- Two of these hold each gear motor of a small robot car under its floor plate, one against each side of the gearbox.
- Datum: the plate's top face, on the opening's centre line.
- The plate is 5 ±0.25 mm thick. Its opening is 13.3 x 3.3 mm, and the part goes in from above or from the side.
- The gearbox is 22.5 mm high, and its top bears on the plate's underside. Two M3 bolts cross it, nominally 7.5 and 25 mm below the datum.
- Room: a circuit board lies 10 mm above the datum; the floor is 51 mm below.
- Loads: a steady pull of about 4 N downward from the wheel's overhang, and 0.08 N m about the motor shaft when it stalls.
- Indoors, put together by pupils.
- 12,000 a year.

The part must drop into a 3.3 mm slot every time and let the motor sit tight against a plate of uncertain thickness. I cut it by laser from 3 mm extruded acrylic, which varies by 0.15 mm, so the thickest sheet still has 0.15 mm to spare.

It is a T. The head is 18 mm wide and 4 mm high, and rests on the plate by 2.3 mm at each side. The stem is 13 mm wide and 30 mm long.

The bolt holes are upright slots, 3.2 mm wide and 4 mm long. A 3 mm bolt can move 0.5 mm up or down in them, twice the plate's 0.25 mm error. Below the lower slot 3 mm of material remains.

The steady pull is nothing to it: 4 N over (13 - 3.2) x 3 = 29 mm² is 0.14 MPa. The outer corners are rounded by 1 mm.

The part in FreeCAD (millimetres):

```python
"""Motor tab. A T whose head lies on the chassis at y = 0."""

import FreeCAD as App
import Part
from FreeCAD import Vector

GEARBOX_H = 22.5
BOLT_PITCH = 17.5
TYRE_D = 70
AXLE_Z = TYRE_D / 2
PLATE_T = 5  # extruded sheet, +-0.25 to ISO 7823-2
PLATE_Z = AXLE_Z + GEARBOX_H / 2
TOP = PLATE_Z + PLATE_T
TAB_T = 3
TAB_W = 13
TAB_L = 30
TAB_HEAD_W = 18
TAB_HEAD_H = 4
TAB_TAKE_UP = 0.4  # each way: the tabs are set down on the chassis, whatever its thickness
M3_HOLE = 3.2
SIDES = (-1, 1)


def slot(y):
    r = M3_HOLE / 2
    low, high = y - TAB_TAKE_UP, y + TAB_TAKE_UP
    outline = [
        Part.LineSegment(Vector(r, low, 0), Vector(r, high, 0)),
        Part.Arc(Vector(r, high, 0), Vector(0, high + r, 0), Vector(-r, high, 0)),
        Part.LineSegment(Vector(-r, high, 0), Vector(-r, low, 0)),
        Part.Arc(Vector(-r, low, 0), Vector(0, low - r, 0), Vector(r, low, 0)),
    ]
    wire = Part.Wire([c.toShape() for c in outline])
    return Part.Face(wire).extrude(Vector(0, 0, TAB_T))


head = Part.makeBox(TAB_HEAD_W, TAB_HEAD_H, TAB_T, Vector(-TAB_HEAD_W / 2, 0, 0))
stem = Part.makeBox(TAB_W, TAB_L, TAB_T, Vector(-TAB_W / 2, -TAB_L, 0))
tab = head.fuse(stem).removeSplitter()

# upright edges at both ends of the T
corners = [
    e for e in tab.Edges
    if abs(e.CenterOfMass.z - TAB_T / 2) < 1e-6
    and (abs(e.CenterOfMass.y + TAB_L) < 1e-6 or abs(e.CenterOfMass.y - TAB_HEAD_H) < 1e-6)
]
tab = tab.makeFillet(1, corners)

for side in SIDES:
    tab = tab.cut(slot(AXLE_Z - TOP + side * BOLT_PITCH / 2))

result = tab
Part.show(result)
```
